A small air cylinder needs a seal that moves with its piston and has almost no friction. Heights are from the piston's crown at the pressure end of the stroke; pressure comes from above.

- Piston: 25.4 mm across, crown edge rounded 1.2 mm, with a central collar 7 mm across and 0.3 mm high. A 22 mm disc clamps the seal on the crown.
- A guide land on the piston, nearly as wide as the bore, begins 14.2 below the crown.
- Bore: 31.4 mm.
- The rim is anchored by a nitrile bead moulded inside it, from +0.2 to +1.6.
- Stroke: 19 mm downward.
- Dry air at 138 kPa, at times 207 kPa.

A rolling diaphragm peels off the piston and lays itself on the bore, so nothing slides. I form it hot from 0.4 mm nitrile-coated fabric. The fabric carries the load and the nitrile holds the air. The fold spans a 3 mm gap, so even 207 kPa puts only 0.207 × 3 / 2 = 0.31 N/mm into it.

The fold's centre starts 11.7 mm below the crown. It moves half the stroke, 9.5 mm, which leaves 2.2 mm of skirt on the piston at the end, still past the 1.2 mm corner. At the start its lowest point clears the guide land by 1 mm.

The crown has a 7 mm hole that fits the collar. The collar's 0.3 mm height lets the disc squeeze the fabric by a quarter and no more. The rim runs up the bore to the bead's far end.

The model, in build123d:

```python
"""Diaphragm. Rolling diaphragm as it lies at the pressure end of the stroke: over the piston, round the fold and back along the bore; z = 0 on the piston's crown."""

from build123d import *

SHEET_THICK = 1.52
SHELL_Y = (28, 76)
BORE = 31.4
HEAD_SEAT = 5
STOP_WASHER = (3.2, 7, 0.5)
SKIN, CROWN_FITTED, FOLD_Y = 0.4, 0.3, 57  # polyester fabric, sold coated with nitrile on both sides
BEAD, BEAD_GROOVE = (1.5, 1.4), (1.2, 2.15)  # radial and axial sizes: the bore squeezes the bead 20 % into the head's groove
PISTON_D = 25.4
PISTON_R = 1.2
PISTON_COLLAR = 7
ROD_Y = SHELL_Y[1] - HEAD_SEAT
BEAD_Y = ROD_Y - BEAD_GROOVE[1]
DISC_Y = ROD_Y - STOP_WASHER[2] - SHEET_THICK
CROWN_Y = DISC_Y - CROWN_FITTED

bore, skirt, fold, end = BORE / 2, PISTON_D / 2, FOLD_Y - CROWN_Y, BEAD_Y + BEAD[1] - CROWN_Y
with BuildPart() as diaphragm:
    with BuildSketch(Plane.XZ) as section:
        with BuildLine():
            Polyline((skirt, fold), (skirt, 0), (PISTON_COLLAR / 2, 0), (PISTON_COLLAR / 2, SKIN), (skirt + SKIN, SKIN), (skirt + SKIN, fold))
            Polyline((bore, fold), (bore, end), (bore - SKIN, end), (bore - SKIN, fold))
            for inset in (0, SKIN):
                CenterArc(((bore + skirt) / 2, fold), (bore - skirt) / 2 - inset, 180, 180)
        make_face()
        for inset in (0, SKIN):
            fillet(section.vertices().sort_by_distance((skirt + inset, inset, 0))[0], PISTON_R + inset)
    revolve(axis=Axis.Z)

result = diaphragm.part
```
